Six parallel ribs carry a 3 t sheet pack on a low cart, through flat uprights on their tops. All six are to be alike.

Datum is the rib's front end and the floor. Two cross webs hold the rib at 197 and 1,245. Their notches are cut to suit it, with the seat 140 above the floor. Uprights 12 thick stand on its middle at 395, 845, 1,215 and 1,565; the second is 160 long, the others 100. Every rib also carries a 25 mm round pin at 37, 30 left of its middle. Some ribs also carry a 40 mm round post at 35, 10 right of the middle. Moving tines come down to 290 above the floor.

Each upright brings up to 2.5 kN. The two outer ribs also pass the load to rollers under them at 390 and 1,485, with 10.4 kN coming in at the rear web. Quantity: 240 a year.

The worst rib is an outer one. Its 10.4 kN acts 240 ahead of the rear roller, on a span of 1,095: 10.4 x 240 x 855 / 1,095 = 1.95 kN m. Its own two middle uprights add 0.25 and 0.45 kN m there.

A box tube of 100 x 140 x 5 in S235 takes the sum at about 30 MPa. Its top lies at 280, which leaves 10 under the tines.

The wall is set by the uprights, which press on the middle of the top face. With 25 N/mm across 90 of free width, the 5 mm wall would bend at about 67 MPa if its edges were clamped. The side walls are no thicker and give, so it is reckoned with free edges: 25 x 90 / 4 = 563 N mm per mm, or 135 MPa, against the 235 of S235.

The 100 width also gives the round post a flat to stand on, with the round pin beside it. The length is 1,630, so the last upright ends 15 before the rib does.

All ribs are sawn to one length, without holes, then welded into the webs and painted.

CAD program (build123d, mm):

```python
"""Cart rib. It is built about its middle: its front end lies at Y = -815, and the floor at Z = -210."""

from build123d import *

SAME = Rot(0, 0, 0)


def mid(middle, size):
    return middle - size / 2, middle + size / 2


class Block:
    """The limits of a piece along X, Y and Z. The piece is built about their middle."""

    twin = SAME  # not used for this part

    def __init__(self, *limits, wall=0):
        self.xs, self.ys, self.zs = limits = [tuple(sorted(pair)) for pair in limits]
        (self.inner, self.outer), (self.front, self.rear), (self.bottom, self.top) = limits
        self.x, self.y, self.z = middle = [sum(pair) / 2 for pair in limits]
        self.at, self.size, self.wall = Vector(middle), Vector([high - low for low, high in limits]), wall


PITCH = {4: 0.7, 6: 1, 8: 1.25, 10: 1.5, 12: 1.75, 14: 2, 16: 2, 18: 1, 20: 2.5}
CART_RIB = Block(mid(0, 100), (-1685, -55), (140, 280), wall=5)


def drill(block, *patterns):
    """Within a piece: those holes of each pattern that meet it. Under a blind thread the core hole goes two pitches deeper."""
    for way, points, d, depth, sunk in patterns:
        mouths = []
        for point in (p - block.at for p in points):
            across = point - way * point.dot(way)
            if all(abs(offset) < size / 2 for offset, size in zip(across, block.size)):
                mouths.append(Plane(point if sunk else across + way * abs(block.size.dot(way)) / 2, z_dir=way))
        with Locations(*mouths):
            if sunk:
                CounterSinkHole(d / 2, sunk / 2, counter_sink_angle=90)
            else:
                Hole(d / 2, depth)
            if depth and d in PITCH:
                Hole((d - PITCH[d]) / 2, depth + 2 * PITCH[d])


def section(w, h, wall):
    """A box tube's section, or without a wall a flat's."""
    with BuildSketch() as sketch:
        if wall:
            RectangleRounded(w, h, 2 * wall)
            RectangleRounded(w - 2 * wall, h - 2 * wall, wall, mode=Mode.SUBTRACT)
        else:
            Rectangle(w, h)
    return sketch.sketch


def lengthwise(block):
    """The plane across a block's longest side, and its size in that plane's axes."""
    plane = max((Plane.YZ, Plane.ZX, Plane.XY), key=lambda p: block.size.dot(p.z_dir))
    return plane, [block.size.dot(way) for way in (plane.x_dir, plane.y_dir, plane.z_dir)]


def tube(block, *patterns, along=None):
    plane = along or lengthwise(block)[0]
    w, h, length = (block.size.dot(way) for way in (plane.x_dir, plane.y_dir, plane.z_dir))
    with BuildPart() as piece:
        extrude(plane * section(w, h, block.wall), length / 2, both=True)
        drill(block, *patterns)
    return piece.part


result = tube(CART_RIB)
```
